The lowest joint of an underwater arm turns round a fixed hub, and one such hub is needed a year. Take the floor of the base plate's well as datum. The well has a 200 mm bore 8.7 mm high for a spigot with an O-ring of 2.5 mm cord, twelve M10 screws from below on a 170 mm circle, and six 6 mm dowels on a 212 mm circle just above the bore. A bearing of 180 mm bore, 13 mm wide, sits at 53 mm and is clamped from above, by a ring with 24 M5 screws on a 167 mm circle. A rotary seal for a 194 mm shaft runs at 20 to 28 mm; it comes over the hub from the top. The gear's cup bolts down at 46 mm, round a 46 mm pilot, with eight M12 screws on a 70 mm circle and four 8 mm dowels on an 80 mm circle. An earth tag is screwed on inside the hub, from below, with one M4 screw. The arm tilts the hub with 2.5 kN m and twists it with up to 3.0 kN m. Seepage past the seal must wet a sensing tape at the floor before the bearing.

Tilt goes into the base screws: 2 x 2.5 kN m / (12 x 0.085 m) = 4.9 kN each. The bore is therefore kept to 154 mm, which leaves a wall 23 mm thick at the foot for M10 threads 17 mm deep.

The hub is turned from 6061-T6, so that spigot, seal land and bearing seat share one axis. The land is hard-anodised, since the seal's lips would soon wear a groove in bare aluminium. A web across the bore holds the gear's cup. It is 14 mm thick under the cup and 7 mm outside a 100 mm circle, where 3.0 kN m gives only 27 MPa in shear.

The seal's lips must climb from the bearing's shoulder to their land, so a cone widens from 188 to 194 mm. Four 3 mm drains start on that cone, below the bearing, and slope down through the wall, to the bore above the tape. The bearing's seat ends 0.3 mm short of the bearing's face, so the clamping ring presses on the bearing and not on the hub.

The model, in build123d:

```python
"""Base hub. z points up; z = 0 is the underside of the rim that holds the six dowels, 9 mm above the well's floor."""

import math
from functools import cache
from typing import NamedTuple
from build123d import *

SLIP = 0.06
NIP = 0.3  # a clamp stands off its seat by more than the scatter of what it clamps
EDGE = 0.5  # lead-in on turned edges, and the break on cut edges that a hand meets
GLAND_W = 3.15
GLAND_DEPTH = 2
SEAL_LEAD, LEAD_TURNED, LEAD_MILLED = 0.9, 20, 30  # at each bore that an O-ring enters, standing 0.5 proud: the cone's width, and its angle to the axis
PITCHES = {3: 0.5, 4: 0.7, 5: 0.8, 6: 1, 8: 1.25, 10: 1.5, 12: 1.75, 24: 1.5, 170: 1.5}
CLEARANCE = {3: 3.4, 4: 4.5, 5: 5.5, 6: 6.6, 8: 9, 10: 11, 12: 13.5}  # ISO 273, medium
DRILL_POINT = 118
DOWEL_TIGHT, DOWEL_FREE = -0.03, 0.03
RIDGE_R, ROOT_R, RIDGE_T, FLANK, BAND_ROOM = 117.5, 112.5, 4, 15, 10
PILOT_R = 100
LIP_L = 9
SEAM_DOWEL_R, SEAM_DOWEL, SEAM_DOWEL_L, SEAM_DOWEL_ANGLES = 106, 6, 12, (30, 90, 150, 210, 270, 320)  # the last is out of step, so a seam closes one way only
CUP_BOLTS = 8
WEB_T = 14
WEB_STEP = 2
CUP_DOWELS = 4
CUP_DOWEL = 8
CUP_DOWEL_IN = 6
STACK_Z = 47.5
STACK_END = 72.5
MAIN_BEARING = (180, 206, 13)
MAIN_SEAL = (194, 208, 8)
ROLL_LAND_R = MAIN_SEAL[0] / 2
SEAT_R = MAIN_BEARING[0] / 2
SHOULDER = 4  # behind a ring of these bearings


class Drive(NamedTuple):
    """One kind of drive: a cup set and its motor. From the stack's rear end back, all are alike."""
    title: str
    size: int  # the gear's pitch circle, in tenths of an inch
    spline_r: float
    spline_w: float
    spline_bolt: int
    spline_bolt_r: float
    cup_l: float
    boss_r: float
    boss_t: float
    bore_r: float
    cup_bolt_r: float
    stack: float
    face: float  # of the gear
    gear_torque: tuple  # N m: at 2000 rpm, the most that may last at low speed, peak
    motor_torque: tuple  # N m: all day, and at 11 A
    brake_torque: float  # N m. The joint holds 160 times this, by the gear's ratio; driven back, the gear's friction adds to it, and it slips at that over 0.75, the gear's efficiency
    window: tuple  # a cable's way through the hubs of other joints; not used here

    @property
    def ahead(self):
        """A longer stack moves the motor's front end by so much."""
        return STACK_END - STACK_Z - self.stack

    @property
    def web_face(self):
        return self.face - self.cup_l

    @property
    def gear(self):
        """The drive whose gear this one has."""
        return HEAVY if self.size == HEAVY.size else LIGHT

    @property
    def motor(self):
        return HEAVY if self.stack == HEAVY.stack else LIGHT

    @property
    def teeth_d(self):
        return 2.54 * self.size

    def name(self, piece):
        return f"{self.title} {piece.lower()}" if self.title else piece


LIGHT = Drive("", size=50, spline_r=85, spline_w=22, spline_bolt=8, spline_bolt_r=75, cup_l=33, boss_r=40, boss_t=10, bore_r=20, cup_bolt_r=30, stack=25, face=0,
              gear_torque=(688, 1096, 1534), motor_torque=(4.3, 12), brake_torque=8, window=(-52, 44, -52, -52))
HEAVY = Drive("Heavy", size=58, spline_r=97.5, spline_w=25, spline_bolt=10, spline_bolt_r=87.5, cup_l=38, boss_r=46, boss_t=11.6, bore_r=23, cup_bolt_r=35, stack=80, face=-62,
              gear_torque=(969, 1573, 2392), motor_torque=(12.8, 18.75), brake_torque=14, window=(-96, 32, -80, -108))
BASE = HEAVY._replace(title="Base", stack=LIGHT.stack, face=HEAVY.face - HEAVY.ahead, motor_torque=LIGHT.motor_torque)  # it lifts nothing, but holds the whole braked load
ROLL_BEARING_Z = 44
ROLL_DRIVE_Z = 82
ROLL_LAND_TOP = 21
ROLL_CONE_TOP = 31
ROLL_BEARING_TOP = ROLL_BEARING_Z + MAIN_BEARING[2]
HUB_BORE_R, HUB_BOLT_R, HUB_BOLTS, HUB_POCKET = 77, 85, 12, 7  # base fixing 12 x M10
HUB_WALL_R, HUB_NECK_R = 91, 83
CLAMP_BOLT_R = 83.5
CLAMP_SCREWS = 24
DRAIN, DRAIN_Z, DRAINS = 3, 24.5, 4
BRACKET_BOLT = (52, 17)  # two M4 threads in the web, at y = -17 and 17: one takes the earth tag, the other is spare
FLIP = Rot(180, 0, 0)


def sin(degrees):
    return math.sin(math.radians(degrees))


def cos(degrees):
    return math.cos(math.radians(degrees))


def tan(degrees):
    return math.tan(math.radians(degrees))


def polar(r, angle, z=0):
    return Vector(r * cos(angle), r * sin(angle), z)


def facing(at, way, x=None):
    """A place whose z axis points that way."""
    return Plane(at, x_dir=x, z_dir=way).location


def bolt_circle(r, count, z=0, start=0, down=False):
    return [Rot(0, 0, start + k * 360 / count) * Pos(r, 0, z) * (FLIP if down else Pos()) for k in range(count)]


def section(outline, edge=EDGE):
    """Half section of a turned piece from corners (r, z). Outer corners get a lead-in; a third number is another chamfer, or a radius if negative."""
    corners = [Vector(p[0], p[1]) for p in outline]
    sense = sum(a.cross(b).Z for a, b in zip(corners, corners[1:] + corners[:1]))
    with BuildSketch(mode=Mode.PRIVATE) as sketch:
        Polygon(*(corners if sense > 0 else corners[::-1]), align=None)
        for k, at in enumerate(corners):
            come, go = at - corners[k - 1], corners[(k + 1) % len(corners)] - at
            outer = come.normalized().cross(go.normalized()).Z * math.copysign(1, sense) > 0.99 and at.X > 0
            size = outline[k][2] if len(outline[k]) > 2 else edge * outer
            if size:
                corner = sketch.vertices().sort_by_distance(at)[0]
                chamfer(corner, size) if size > 0 else fillet(corner, -size)
    return Plane.XZ * sketch.sketch


def spigot(r, z0, z1, seal_z=None, play=SLIP):
    """Corners of a spigot for a bore of radius r, with its O-ring groove."""
    mid, half = (z0 + z1) / 2 if seal_z is None else seal_z, math.copysign(GLAND_W / 2, z1 - z0)
    return [(r - play, z0), (r - play, mid - half, 0), (r - GLAND_DEPTH, mid - half), (r - GLAND_DEPTH, mid + half), (r - play, mid + half, 0), (r - play, z1)]


def seal_lead(r, z, way, angle=LEAD_TURNED):
    """Corners of an O-ring's lead-in, from the face z into a bore of radius r, which runs that way along z."""
    return [(r + SEAL_LEAD, z, 0), (r, z + way * SEAL_LEAD / tan(angle), 0)]


def ridge_t(r):
    return RIDGE_T + (RIDGE_R - r) * tan(FLANK)


RIDGE = [(RIDGE_R, 0), (RIDGE_R, RIDGE_T), (ROOT_R, ridge_t(ROOT_R)), (ROOT_R, BAND_ROOM, 0)]
MALE_SEAM = [*spigot(PILOT_R, -LIP_L, 0), *RIDGE]


class Holes(NamedTuple):
    """Holes of one size. Each place lies on the face, with z pointing out of it."""
    at: list
    d: float
    depth: float
    kind: str = "drill"  # or "tap", "ream", "flat" (with a flat floor)
    blind: bool = False
    head: tuple = (0, 0)  # counterbore: diameter, depth
    sink: float = 0  # diameter of a 90 degree countersink
    sealed: bool = False  # it has an O-ring's lead-in

    @property
    def pilot(self):
        """Diameter and full depth of the drilled hole."""
        if self.kind == "tap":
            return round(self.d - PITCHES[self.d] + 0.001, 1), self.depth + 2 * PITCHES[self.d]
        return (math.floor(10 * self.d - 1) / 10, self.depth + 0.7) if self.kind == "ream" else (self.d, self.depth)


def clear(at, m, depth, head=(0, 0), sunk=None):
    """Clearance holes; sunk: how far a countersunk head (ISO 10642) lies under the face."""
    return Holes(at, CLEARANCE[m], depth, head=head, sink=0 if sunk is None else 2.24 * m + 2 * sunk)


def tapped(at, m, depth, blind=True):
    return Holes(at, m, depth, "tap", blind)


def dowelled(at, d, depth, fit):
    return Holes(at, d + fit, depth, "ream", True)


@cache
def hole_room(holes):
    r, (pilot, deep), (head, seat) = holes.d / 2, holes.pilot, holes.head
    mouth = [(head / 2, 0), (head / 2, -seat), (r, -seat)] if head else [(holes.sink / 2, 0), (r, r - holes.sink / 2)] if holes.sink else [(r, 0)]
    if holes.sealed:
        mouth = seal_lead(r, 0, -1, LEAD_MILLED)
    floor = [(0, -holes.depth)]
    if holes.blind:
        floor = [(pilot / 2, -holes.depth), (pilot / 2, -deep), (0, -deep - pilot / 2 / tan(DRILL_POINT / 2))]
    with BuildPart(mode=Mode.PRIVATE) as room:
        revolve(section(list(dict.fromkeys([(0, 0), *mouth, (r, -holes.depth), *floor])), 0), Axis.Z)
    return room.part


def drill(patterns):
    """Cuts the hole patterns into the part that is being built."""
    for holes in patterns:
        room = hole_room(holes._replace(at=None))
        with Locations(*holes.at):
            add(room, mode=Mode.SUBTRACT)


SEAM_DOWEL_AT = [Pos(polar(SEAM_DOWEL_R, angle)) for angle in SEAM_DOWEL_ANGLES]


def within(frame, places):
    return [frame * at for at in places]


def at_z(z, places):
    return within(Pos(0, 0, z), places)


def seam_dowels(seam):
    """The dowels' holes in a seam's male face; the piece lies on the seam's +z side."""
    return dowelled([seam * at * FLIP for at in SEAM_DOWEL_AT], SEAM_DOWEL, SEAM_DOWEL_L / 2, DOWEL_TIGHT)


def cup_bolts(drive, z):
    return bolt_circle(drive.cup_bolt_r, CUP_BOLTS, z)


def cup_dowels(drive, z):
    return bolt_circle(drive.boss_r - CUP_DOWEL_IN, CUP_DOWELS, z, 180 / CUP_BOLTS)


def cup_holes(drive, z, depth, face=Pos()):
    """Through the cup's boss or a hub's web: for the screws, and for the dowels that carry the torque."""
    return [clear([at * face for at in cup_bolts(drive, z)], 12, depth), Holes([at * face for at in cup_dowels(drive, z)], CUP_DOWEL + DOWEL_FREE, depth + 1, "ream")]


BRACKET_BOLT_AT = [Pos(BRACKET_BOLT[0], y) * FLIP for y in (-BRACKET_BOLT[1], BRACKET_BOLT[1])]
BASE_BOLT_AT = bolt_circle(HUB_BOLT_R, HUB_BOLTS, -LIP_L, 15, True)
CLAMP_AT = bolt_circle(CLAMP_BOLT_R, CLAMP_SCREWS)
HUB_TOP, HUB_BOSS_STEP = ROLL_BEARING_TOP - NIP, 4


def roll_web(drive):
    """Both faces of a roll hub's web."""
    return ROLL_DRIVE_Z + drive.web_face, ROLL_DRIVE_Z + drive.web_face - WEB_T


def roll_hub_section(drive):
    """A cone leads the seal's lips from the bearing's shoulder up to their land."""
    face, back = roll_web(drive)
    inside = [(HUB_BORE_R, back), (HUB_BORE_R, -LIP_L)] if drive is BASE else [(HUB_NECK_R, back), (HUB_WALL_R, ROLL_LAND_TOP), (HUB_WALL_R, -LIP_L)]
    return [*MALE_SEAM, (ROLL_LAND_R, BAND_ROOM), (ROLL_LAND_R, ROLL_LAND_TOP), (SEAT_R + SHOULDER, ROLL_CONE_TOP), (SEAT_R + SHOULDER, ROLL_BEARING_Z), (SEAT_R, ROLL_BEARING_Z), (SEAT_R, HUB_TOP),
            (HUB_BORE_R, HUB_TOP), (HUB_BORE_R, face), (drive.bore_r, face, 1), (drive.bore_r, back), *inside]


def roll_hub_holes(drive):
    back = roll_web(drive)[1]
    return [tapped(at_z(HUB_TOP, CLAMP_AT), 5, 11.5), seam_dowels(Pos()), *cup_holes(drive, back, WEB_T, FLIP), tapped(at_z(back, BRACKET_BOLT_AT), 4, WEB_T - HUB_POCKET, False),
            *[tapped(BASE_BOLT_AT, 10, 17)] * (drive is BASE)]


def roll_hub_bore(drive):
    return HUB_BORE_R if drive is BASE else HUB_WALL_R


def roll_hub_drains(drive):
    """Square to the cone: what seeps past the seal runs to the sensing tape in the hub before it can rise to the bearing. The lips pass clear of them."""
    slope = (ROLL_LAND_R - SEAT_R - SHOULDER) / (ROLL_CONE_TOP - ROLL_LAND_TOP)
    r = ROLL_LAND_R - slope * (DRAIN_Z - ROLL_LAND_TOP)
    return Holes([at * facing((r, 0, DRAIN_Z), (1, 0, slope)) for at in bolt_circle(0, DRAINS)], DRAIN, r - roll_hub_bore(drive) + DRAIN)


drive = BASE

with BuildPart() as hub:
    revolve(section(roll_hub_section(drive)), Axis.Z)
    for boss, deep in ((drive.boss_r, WEB_STEP), (drive.boss_r + HUB_BOSS_STEP, HUB_POCKET)):
        with BuildSketch(Plane.XY.offset(roll_web(drive)[0])):
            Circle(HUB_BORE_R - 0.5)
            Circle(boss, mode=Mode.SUBTRACT)
        extrude(amount=-deep, mode=Mode.SUBTRACT)
    drill([*roll_hub_holes(drive), roll_hub_drains(drive)])

result = hub.part
```
